A 3 kg floor robot runs into furniture at up to 0.28 m/s. This part is what touches first, and it mustn't leave marks.

- It sits on the outside of the hard front bumper. Heights are above the floor, and radii are from the robot's upright axis.
- The bumper's face is a cone: radius 166.6 mm at height 32 mm, shrinking by 0.06 mm per mm of height.
- The bumper starts at height 26 mm. A sensor window begins at 42.8 mm and must stay clear.
- The bumper covers the front half and ends 4 mm ahead of the axis on each side.
- It yields 4 mm against about 5 N, then stops hard. About 0.1 J is left at that moment.
- Indoor use, dust, damp floors.
- 100,000 a year.

The strip has to be soft and has to stand proud of the bumper, so I make it of EPDM rubber, 2.5 to 2.8 mm thick. Common EPDM is filled with carbon black and can smear pale paint, so the compound must be a non-marking one. It runs from height 32 to 42.5 mm, which leaves 0.3 mm below the window.

An extruded strip is cheaper than a moulded one, and the bumper's cone doesn't rule it out. Unrolled, the bumper's face is an arc of about 2.8 m radius, and over the strip's 485 mm a straight length would stray some 11 mm from level. But when it is bent level, its edges, 5.25 mm from its middle, stretch or shrink by only 5.25 / 2800 = 0.2%, which soft rubber takes with hardly any force. So I have it extruded straight and die-cut to its raked ends; the program shows it as it lies on the bumper. It is laid by its upper edge, so that any scatter in its width falls below, where the bumper has 6 mm to spare.

The outer face leans in by 0.3 mm over its height, which the extrusion die gives at no cost. The ends are raked and stop 19 to 29 mm ahead of the axis, clear of the bumper's own ends. The back is plain and follows the cone, for adhesive tape over its whole area. Acrylic tape grips bare EPDM poorly, so the back is primed before the tape goes on.

CAD program (CadQuery, mm):

```python
"""Buffer strip."""

import cadquery as cq

SKIRT = 26
CHEEK_LEAN = 0.06
BUMPER_R = 167
STRIP = [(-200, 32), (-29, 32), (-19, 39), (-21, 42.5), (-200, 42.5)]
STRIP_T = 2.5


def cheek_r(z, foot):
    return foot - (z - SKIRT) * CHEEK_LEAN


z0, z1 = STRIP[0][1], STRIP[-1][1]
strip = (
    cq.Workplane("XZ")
    .polyline([
        (cheek_r(z0, BUMPER_R), z0),
        (BUMPER_R + STRIP_T - 0.4, z0),
        (BUMPER_R + STRIP_T - 0.7, z1),
        (cheek_r(z1, BUMPER_R), z1),
    ])
    .close()
    .revolve(360, (0, 0, 0), (0, 1, 0))
    .intersect(cq.Workplane("XZ").polyline(STRIP).close().extrude(180, both=True))
)

result = strip
```
